The motor of a spraying drone stands on a closed pod at the arm's end. Design the pod's upper half. Datum: rotor axis at tube-axis height; the arm lies toward −x.

- Motor: 54 mm flange seated at z = 12, 29 mm pilot, four M4 screws from below on a 38 mm circle. It lifts 144 N and reacts 5.1 N m.
- Its 22 x 8 mm plug passes down at x = −32.5, long side across the arm.
- The rotor turns above z = 13, within 42.5 mm radius.
- Arm tube: 38 mm outside, ending at x = −48. The halves must grip it.
- The lower half meets this one at z = 0 on a 1 mm gasket. Its outline is 42.5 mm in radius, narrowing to the tube. It has M3 threads at x = −94 and −81, y = ±24, and sends up M3 screws at (16.5, ±31.5).
- Hosed down daily; 2,000 a year.

A thin shell with a tube socket, lugs and bosses would be mostly chips if milled. At 2,000 a year it is die-cast in A380, with 2.2 mm walls (2 mm round the tube) and 2 degrees of draft, and then drilled and tapped.

The roof is at z = 12, leaving 1 mm under the turning rotor. The tube's socket rises to 21 mm, so it ends at x = −44.5, outside the rotor's rim.

The rim stands 0.4 mm back from the parting plane. With the same on the lower half, the 1 mm gasket is squeezed to 0.8 mm, and the four lug screws can pull the socket onto the tube. At the two front screws, small pads reach down to z = 0 and meet their partners, which sets that squeeze. These bosses are tapped blind, so no water comes through the roof along the thread. But they stand inside the gasket, and water that passes the screws' heads can rise through the lower half's holes and get in between the pads, so the heads are set in silicone sealant at assembly.

The roof has a drafted hole for the pilot, about 29.4 mm wide at its narrowest, four 4.5 mm screw holes and a slot for the plug.

The plug is bonded into its slot. The motor's flange on the roof and the tube in its socket meet metal to metal, and if left bare they would let in water at the daily hosing. Both get a thin coat of silicone sealant at assembly, on degreased metal. It is the neutral-curing kind, since the acid kind corrodes metal.

Under the flange the coat lies outside the screw holes, on a rim nearly 6 mm wide, so the screws still clamp bare metal. On the tube it is a ring from x = −75 to −65, between the lug screws and the pod's cavity. It runs onto the gasket at both sides, and leaves the tube dry where the lugs grip it. The sealant must cure before the pod is first hosed down, and whoever parts one of these joints cleans it and coats it anew.

CAD program (CadQuery, mm):

```python
"""Pod top. At assembly, silicone sealant goes under the motor's flange, round the arm tube and under the rim screws' heads."""

import math
import cadquery as cq

SIDES = (1, -1)
PITCH = {3: 0.5}
CLEAR = {3: 3.4, 4: 4.5}
DRAFT = 2  # on the walls of shells and pods
TUBE_D = 38
POD_R = 42.5
POD_WALL = 2.2
POD_TOP = 12
POD_SOCKET = -118
POD_SOCKET_R = 21
POD_TUBE_END = -48
POD_LUG_H, POD_LUG_W, POD_LUG_X, POD_LUG_Y = 7, 8.5, (-94, -81), 24
POD_SPLIT = 0.4
POD_LUG_SCREWS = [(x, side * POD_LUG_Y) for x in POD_LUG_X for side in SIDES]
POD_RIM_SCREWS, RIM_BOSS_D = [(16.5, side * 31.5) for side in SIDES], 5.8
PHASE_PAD = (-32.5, 7)
PHASE_PLUG = (22, 8)
CARRIER_PILOT = 29
CARRIER_PCD = 38


def tan(angle):
    return math.tan(math.radians(angle))


def pod_plan(inset):
    flare = 1.1 * inset
    x, y0, y1 = -62 + inset, 18.5 - flare / 2, 35 - flare
    return (
        cq.Sketch()
        .circle(POD_R - inset)
        .polygon([(x, -y0), (-20, -y1), (-20, y1), (x, y0), (x, -y0)])
        .clean()
    )


def pod_body(height, inset):
    return (
        cq.Workplane("XY")
        .placeSketch(pod_plan(inset))
        .extrude(height - inset, taper=DRAFT)
        .edges(">Z")
        .fillet(1.5 if not inset else 1)
    )


def pod_socket(socket_end):
    length = socket_end - POD_SOCKET
    drafted = (
        cq.Workplane("XY")
        .center((POD_SOCKET + socket_end) / 2, 0)
        .rect(length, 60)
        .extrude(25, taper=DRAFT)
    )
    lugs = (
        cq.Workplane("XY")
        .pushPoints([(x, 0) for x in POD_LUG_X])
        .slot2D(2 * POD_LUG_Y + POD_LUG_W, POD_LUG_W, 90)
        .extrude(POD_LUG_H, taper=DRAFT)
    )
    return (
        cq.Workplane("YZ", origin=(POD_SOCKET, 0, 0))
        .circle(POD_SOCKET_R)
        .extrude(length)
        .intersect(drafted)
        .union(lugs)
    )


def pod_half(height, socket_end):
    """The rim stands back for the gasket, and so that the screws squeeze the tube."""
    below_split = cq.Workplane("XY").workplane(offset=-1).rect(300, 100).extrude(1 + POD_SPLIT)
    # these meet, and set the gasket's squeeze
    stops = (
        cq.Workplane("XY")
        .pushPoints(POD_RIM_SCREWS)
        .circle((RIM_BOSS_D - 0.2) / 2)
        .extrude(POD_SPLIT, taper=-3)
    )
    return (
        pod_body(height, 0)
        .union(pod_socket(socket_end))
        .cut(pod_body(height, POD_WALL))
        .cut(pod_bore())
        .union(rim_bosses(height))
        .cut(below_split)
        .union(stops)
    )


def pod_bore(beyond=1):
    end, lean = POD_TUBE_END + 0.7, 20 * tan(DRAFT)
    start = POD_SOCKET - beyond
    drafted = (
        cq.Workplane("XZ")
        .polyline([(start - 1, -20), (end + lean, -20), (end - lean, 20), (start - 1, 20)])
        .close()
        .extrude(20, both=True)
    )
    return (
        cq.Workplane("YZ", origin=(start, 0, 0))
        .circle(TUBE_D / 2)
        .extrude(POD_TUBE_END + 2 - start)
        .intersect(drafted)
    )


def rim_bosses(height):
    """Bosses for the rim screws, joined to the wall."""
    bosses = cq.Workplane("XY")
    for x, y in POD_RIM_SCREWS:
        bosses = bosses.union(
            cq.Workplane("XY")
            .center(1.15 * x, 1.15 * y)
            .slot2D(0.3 * math.hypot(x, y) + RIM_BOSS_D, RIM_BOSS_D, math.degrees(math.atan2(y, x)))
            .extrude(height, taper=-1.5)
        )
    return bosses.intersect(pod_body(height, POD_WALL / 2))


def pod_top_ports():
    floor = cq.Workplane("XY", origin=(0, 0, POD_TOP - 3))
    pilot = floor.circle((CARRIER_PILOT + 0.3) / 2).extrude(4, taper=-3)
    plug = (
        cq.Workplane("XY", origin=(PHASE_PAD[0], 0, POD_TOP - 3))
        .slot2D(PHASE_PLUG[0] + 0.2, PHASE_PLUG[1] + 0.2, 90)
        .extrude(4, taper=-3)
    )
    return pilot.union(plug)


def tapped(m, length, depth):
    """A hole with `length` of thread, drilled `depth` deep."""
    r = (m - PITCH[m]) / 2
    return (
        cq.Workplane("XZ")
        .polyline([(0, -0.2), (m / 2, -0.2), (m / 2, length), (r, length), (r, depth), (0, depth + r / tan(59))])
        .close()
        .revolve(360, (0, 0), (0, 1))
    )


lug_holes = cq.Workplane("XY").pushPoints(POD_LUG_SCREWS).circle(CLEAR[3] / 2).extrude(POD_LUG_H + 1)
carrier_holes = (
    cq.Workplane("XY", origin=(0, 0, POD_TOP - 3))
    .polarArray(CARRIER_PCD / 2, 45, 360, 4)
    .circle(CLEAR[4] / 2)
    .extrude(4)
)

piece = pod_half(POD_TOP, -44.5).cut(pod_top_ports()).cut(lug_holes).cut(carrier_holes)
for x, y in POD_RIM_SCREWS:
    piece = piece.cut(tapped(3, 7.5, 9).translate((x, y, 0)))

result = piece
```
